Hydrogen, air and coolant pass through a steel fuel cell plate by six ports, and hydrogen fills a field in the middle. Seal each port and the field on the plate's upper face.
- Seat: flat steel, z = 0, origin at the plate's centre. A half turn repeats the layout.
- Field opening: x ±36.6, y ±26.8, end wall y -7.4 to 12.6, flanks 30° off y.
- Ports, 3.6 mm from the field and from each other, out to x = 50.8: y 13.9 to 26.8, -4.8 to 10.3 and -26.8 to -8.4.
- Pin hole, 3.2 mm, at (56.7, 10.9).
- When clamped, a 0.05 mm film lies at z = 0.65. A rubber bead with a 1.9 mm flat backs it, centred 1.8 mm from the port edges, and may sit 0.2 mm off.
- Total seal force: 4.5 kN at most.
- Plates are piled by hand, with no loose pieces.
- 3 bar at 80 °C.
- Yearly need: 200,000.

Since nothing loose may be handled, the seal is liquid silicone injected onto the primed steel. One connected network closes the field and all six ports in a single shot.

The 3.6 mm webs set the width. The mould needs bare steel to shut on, so I leave 0.7 mm on each side and get a bead 2.2 mm wide. Its outer edge also stays 1.4 mm clear of the pin hole.

The bead is 0.9 mm high. Clamped to 0.65 mm it is squeezed by 0.25 mm, or 28%, enough to follow the plates as they warm and cool. At 60 Shore A that should give about 3 MPa, and over 1,120 mm2 of track about 3.4 kN; both are still to be tested.

Chamfers of 0.25 mm leave a flat top of 1.7 mm. With the opposite bead 0.2 mm off, 1.6 mm still overlaps. There is no groove: the bond holds the bead, and it is free to bulge on both sides.

The model, in CadQuery:

```python
"""Anode seal. Here z = 0 is the plane where the plate's two foils meet, so the steel seat lies at z = 0.7."""

from math import cos, radians, tan
import cadquery as cq

SHEET = 0.35
FRAME_T = SHEET  # two foils and the frame make the solid edge
FIELD_X, FIELD_Y, PORT_X, WEB, PORT_R = 36.6, 26.8, 50.8, 3.6, 2.4
NOSE_Y, NOSE_W, SLANT = 2.6, 20, 30  # the field's end wall, and the angle of its two flanks
COOLANT_Y0, COOLANT_Y1 = -4.8, 10.3
FUEL, AIR = 1, -1  # the side of the coolant port on which each gas port lies
LEDGE, BEAD_H, BEAD_CHAMFER = 0.7, 0.9, 0.25  # the bead is a little lower than the metal edge is thick


def turned(points):
    return [(-x, -y) for x, y in points]


def both_ends(points):
    return points + turned(points)


def flank(side, y, out=0):
    """The point at y on a slanted flank of the field, or on the line that runs `out` beyond it."""
    along = side * (y - NOSE_Y) - NOSE_W / 2
    return FIELD_X - along * tan(radians(SLANT)) + out / cos(radians(SLANT)), y


def gas_port(side, y):
    return [flank(side, y, WEB), (PORT_X, y), (PORT_X, side * FIELD_Y), flank(side, side * FIELD_Y, WEB)][::side]


FIELD = both_ends([flank(AIR, -FIELD_Y), (FIELD_X, NOSE_Y - NOSE_W / 2), (FIELD_X, NOSE_Y + NOSE_W / 2), flank(FUEL, FIELD_Y)])
COOLANT_PORT = [(FIELD_X + WEB, COOLANT_Y0), (PORT_X, COOLANT_Y0), (PORT_X, COOLANT_Y1), (FIELD_X + WEB, COOLANT_Y1)]
PORTS = [gas_port(FUEL, COOLANT_Y1 + WEB), COOLANT_PORT, gas_port(AIR, COOLANT_Y0 - WEB)]
PORTS += [turned(port) for port in PORTS]


def rounded(points, radius=PORT_R, grow=0):
    """A polygon with round corners, grown all round."""
    return cq.Workplane("XY").polyline(points).close().offset2D(-radius).offset2D(radius + grow).val()


def track_plan():
    """The seal track: one network round the field and every port."""
    reach = WEB - LEDGE
    plan = (
        cq.Sketch()
        .rect(2 * (PORT_X + reach), 2 * (FIELD_Y + reach))
        .vertices()
        .fillet(PORT_R + reach)
        .reset()
    )
    for window in [FIELD, *PORTS]:
        plan = plan.face(rounded(window, grow=LEDGE), mode="s")
    return plan


seal = (
    cq.Workplane("XY", origin=(0, 0, SHEET + FRAME_T))  # on the flat frame, with no groove
    .placeSketch(track_plan())
    .extrude(BEAD_H)
    .faces(">Z")
    .edges()
    .chamfer(BEAD_CHAMFER)
)

result = seal
```
